- Needed: 720 a year, for the drives of a bionic hand. It takes the turn from a small gearmotor to a steel wheel beside it.
- Datum: the gearmotor's shaft axis and its front face.
- Shaft: diameter 2.5 mm, ends 4.5 mm from the face; a flat lies 1 mm from the centre and starts 1.8 mm from the face.
- Wheel: 26 teeth, module 0.4, 20° pressure angle, axis 9.6 mm away, teeth from 2.0 to 4.5 mm off the face.
- Housing: round pocket of 10.1 mm diameter, from 1.2 to 4.7 mm off the face; on the wheel's side a rim comes down to 1.8 mm.
- Torque 75 N mm in work, 102 N mm at stall, both ways, at up to 1,430 rpm.
- Greased, dry rooms. The shaft's end mustn't be hammered.

The axis distance settles the teeth: 9.6 = 0.4 × (26 + z) / 2 gives 22. The tip diameter is then 9.6 mm, which leaves 0.25 mm all round in the pocket. The face is 2.5 mm wide, level with the wheel's, and has at least 0.2 mm of air at each end.

At stall the tooth force is 102 / 4.4 = 23 N. With a form factor of 0.33, the root sees 23 / (2.5 × 0.4 × 0.33) = 70 MPa, which free-cutting brass carries. Brass also hobs easily and runs well on steel.

The bore has the shaft's flat, broached, so the torque doesn't hang on a bond alone. It is 0.02 mm over the shaft: the pinion slips on with retaining compound and no blow. A 0.3 mm chamfer on the motor's side leads it on. The teeth are thinned by 0.04 mm for backlash.

The model, in CadQuery:

```python
"""Pinion, about the gearmotor's shaft axis. The motor's front face lies at z = -39, and the shaft points toward -z."""

import math
import cadquery as cq

LEAD_IN = 0.3  # chamfer where the shaft goes in
MODULE = 0.4
PINION_TEETH = 22
GEAR_W = 2.5
BACKLASH = 0.04
STEM_END = -37
HOUSING_T = 3.8
GEAR_ROOM = 2.9
BOND = 0.02  # the bore's diameter over the shaft's, for retaining compound
HOUSING_END = STEM_END - HOUSING_T
GEAR_TOP = HOUSING_END - (GEAR_ROOM - GEAR_W) / 2
SHAFT_D = 2.5
SHAFT_FLAT = 1


def turn(point, angle):
    c, s = math.cos(math.radians(angle)), math.sin(math.radians(angle))
    return point[0] * c - point[1] * s, point[0] * s + point[1] * c


def gear_outline(plane, teeth):
    """Involute teeth, 20 degrees, the first on +x."""
    pitch = MODULE * teeth / 2
    base, tip, root = pitch * math.cos(math.radians(20)), pitch + MODULE, pitch - 1.25 * MODULE
    roll = lambda r: math.tan(a := math.acos(min(base / r, 1))) - a
    half = lambda r: math.degrees((math.pi * MODULE / 2 - BACKLASH) / 2 / pitch + roll(pitch) - roll(r))
    wire = plane.moveTo(*turn((root, 0), -half(base)))
    for k in range(teeth):
        at = 360 * k / teeth
        wire = (
            wire.lineTo(*turn((base, 0), at - half(base)))
            .threePointArc(turn((pitch, 0), at - half(pitch)), turn((tip, 0), at - half(tip)))
            .threePointArc(turn((tip, 0), at), turn((tip, 0), at + half(tip)))
            .threePointArc(turn((pitch, 0), at + half(pitch)), turn((base, 0), at + half(base)))
            .lineTo(*turn((root, 0), at + half(base)))
            .threePointArc(turn((root, 0), at + 180 / teeth), turn((root, 0), at + 360 / teeth - half(base)))
        )
    return wire.close()


def shaft_outline(plane, d):
    """The reducer's shaft with its flat."""
    flat = SHAFT_FLAT + (d - SHAFT_D) / 2
    y = math.sqrt((d / 2) ** 2 - flat**2)
    return plane.moveTo(flat, y).threePointArc((-d / 2, 0), (flat, -y)).close()


PINION_SINK = SHAFT_D + 2 * LEAD_IN

bottom = cq.Workplane("XY", origin=(0, 0, GEAR_TOP - GEAR_W))
bore = shaft_outline(bottom, SHAFT_D + BOND).extrude(GEAR_W)
sink = (
    cq.Workplane("XZ")
    .polyline([(0, GEAR_TOP), (PINION_SINK / 2, GEAR_TOP), (0, GEAR_TOP - PINION_SINK / 2)])
    .close()
    .revolve(360, (0, 0), (0, 1))
)

result = gear_outline(bottom, PINION_TEETH).extrude(GEAR_W).cut(bore).cut(sink)
```
